An oven door of 7 kg turns on two pins, and this is the upper one. Heights are measured down from the top face of the fixed hinge plate. The plate is 3.04 mm thick with an 8 mm hole. The door's top lies at 4.9 mm, and a brass bush in it, 7.96 mm in bore, runs from 5.2 to 18.2 mm. The lower pin carries the weight. This one takes the sideways pull: with a hand resting on the open door's handle at 60 N, (70 x 208 + 60 x 410) / 400, about 100 N. The door swings 203 degrees. It is held in place while this pin goes in from above; the lower one follows. The pin must come out for service. It must not work its way up in use. The door is wiped with alcohol. We need 2,000 a year.

The pin has to drop in from above, stay there, and guide the door under 100 N. I turn it from 303 stainless, which machines easily and needs no coating that would alter its fit.

The shank is 7.88 mm, so it runs in the bush with 0.08 mm of play. It is 19 mm long and tapers over the last millimetre: the taper finds the bush, and the full diameter supports nearly all of it. A head 11 mm across and 5 mm high cannot pass the plate's hole. Under the plate, a groove 6 mm in diameter takes a 0.7 mm spring clip, which keeps the pin from rising more than 0.3 mm and stays 0.9 mm clear of the door. The groove lies from 3.29 to 4.04 mm, so the clip finds room under a plate of up to 4.04 - 0.7 = 3.34 mm. It needs that, as 3.04 mm sheet can run some 0.15 mm over its size, to 3.19 mm. A groove 0.2 mm higher, close under the nominal plate, would leave room for only 3.14 mm, and on some ovens the clip would not go in.

The groove is the weakest section. With the load at the bush's middle, 8.4 mm away, it sees 100 x 8.4 / (π x 6³ / 32) = 40 MPa, which is low for this steel.

The part in CadQuery (millimetres):

```python
"""Upper pivot. Drops through the hinge plate into the door; a DIN 6799 clip under the plate keeps it."""

import cadquery as cq

GA11 = 3.04
PIVOT_D = 8
PIVOT_HEAD = 11
PIVOT_HEAD_H = 5
UPPER_PIVOT_L = 19
CLIP_D = 6
CLIP_GROOVE = (-GA11 - 0.25, -GA11 - 1)  # leaves the clip room under sheet that runs thick
JOURNAL_D = PIVOT_D - 0.12  # a bush closes by 0.04 as it is pressed in


def turn(*profile):
    """Revolves corners given as (diameter, z) about z."""
    section = cq.Workplane("XZ").polyline([(d / 2, z) for d, z in profile]).close()
    return section.revolve(360, (0, 0), (0, 1))


d, (upper, lower) = JOURNAL_D, CLIP_GROOVE
pivot = turn((0, PIVOT_HEAD_H), (PIVOT_HEAD, PIVOT_HEAD_H), (PIVOT_HEAD, 0), (d, 0), (d, upper), (CLIP_D, upper), (CLIP_D, lower),
             (d, lower), (d, 1 - UPPER_PIVOT_L), (d - 2, -UPPER_PIVOT_L), (0, -UPPER_PIVOT_L))
pivot = pivot.faces(">Z").edges().chamfer(0.75)

result = pivot
```
